Pressed by the thumb and turned by the fingers, this part works the plunger of a pipette and sets its volume. It sits on the end face of a 4.3 mm spindle with a flat 1.5 mm from the axis and a 5 mm long M2 stud that takes a nut and spring washer; from that face, at the 300 µL setting, it must meet a volume nut 24.5 mm below after being screwed down 13.7 mm, and a sleeve floor 18 mm below, with a 6.5 mm hole in an 8.5 mm bore, after a 15 mm press, then go 3 mm further, all through a fixed nut with an 8.2 mm bore whose top can stand level with the face. On top it carries a turning ring with a 13.5 mm bore and flats 11.7 mm apart, and a cap with a 12.8 mm snap bead; the thumb gives up to 40 N, steam reaches 121 °C, and 20,000 are made a year.

Two stops at different depths call for a stepped stem. A 6.2 mm nose passes the sleeve's hole and ends 10.8 mm below the spindle's face, where it meets the volume nut after 13.7 mm. An 8 mm shoulder 3 mm below the face meets the sleeve after 15 mm.

The 8 mm stem continues to 18.1 mm above the face before the head widens. After the full 18 mm press the head still clears the fixed nut at its highest by about 0.2 mm.

The inside is hollow, about 6.2 mm wide at its floor, so a nut driver reaches the M2 nut. Around the hollow the stem has at least 17 mm² of section, and 40 / 17 = 2.4 MPa is little for PP-GF30, which also withstands the steam. A moulded D-shaped seat turns the spindle by its flat. Two flats on the rim drive the ring, and a groove above the ring holds the cap.

CAD program (OpenSCAD, mm):

```openscad
// Knob, upright at the 300 uL setting. Heights run along the pipette from its tip cones' ends;
// the spindle's end face is at STUD_Z.

$fn = 96;

STROKE = 15;
BLOWOUT = 3;
LEAD = 0.5;
TURNS = 27;
OVERRUN = 0.2;  // the spindle's stops lie 4 uL beyond each end of the range
STOP_Z = 170;
WEB_TOP = 172;
SLEEVE_WALL = 1.5;
SLEEVE_Z = WEB_TOP + BLOWOUT;
NOSE_Z = STOP_Z + TURNS * LEAD + OVERRUN;  // the nose lands on the volume nut, whose top is at STOP_Z, just below 30 uL
SHOULDER_Z = SLEEVE_Z + SLEEVE_WALL + STROKE;
SEAT_D = 4.3;
SEAT_FLAT = 1.5;
STUD_D = 2;
STUD_Z = 194.5;
KNOB_FLOOR = 196.5;
RING_Z = 215.2;
CAP_Z = 218.1;
KNOB_TOP = 219.9;
RIM_R = 6.7;
RIM_FLAT = 5.8;
eps = 0.01;

module disc(radius, z0, z1) {
    translate([0, 0, z0]) cylinder(r = radius, h = z1 - z0);
}

// A box between two limits on each axis.
module block(x, y, z) {
    translate([x[0], y[0], z[0]])
        cube([x[1] - x[0], y[1] - y[0], z[1] - z[0]]);
}

// its ceiling bears on the spindle's end face
module seat() {
    difference() {
        disc(SEAT_D / 2 + 0.05, NOSE_Z - eps, STUD_Z);
        block([SEAT_FLAT + 0.05, 3], [-3, 3], [NOSE_Z + 1.5, 200]);
    }
    disc(STUD_D / 2 + 0.1, NOSE_Z - eps, KNOB_FLOOR + eps);
}

module knob() {
    difference() {
        rotate_extrude()
            polygon([
                [0, NOSE_Z], [2.95, NOSE_Z], [3.1, NOSE_Z + 0.4], [3.1, SHOULDER_Z],
                [4, SHOULDER_Z], [4, 212.6], [4.8, 213],
                [7.5, RING_Z - 0.8], [7.5, RING_Z], [RIM_R, RING_Z],
                [RIM_R, CAP_Z], [RIM_R - 0.4, CAP_Z],
                [RIM_R - 0.4, CAP_Z + 0.8], [RIM_R, CAP_Z + 0.8],
                [RIM_R, KNOB_TOP - 0.4], [RIM_R - 0.4, KNOB_TOP],
                [4.9, KNOB_TOP], [4.8, RING_Z], [3.25, 213.6],
                [3.09, KNOB_FLOOR], [0, KNOB_FLOOR]  // takes a nut driver
            ]);
        seat();
        // key the ring
        for (s = [0, 1])
            mirror([0, s, 0])
                block([-8, 8], [RIM_FLAT, 8], [RING_Z, KNOB_TOP + eps]);
    }
}

knob();
```
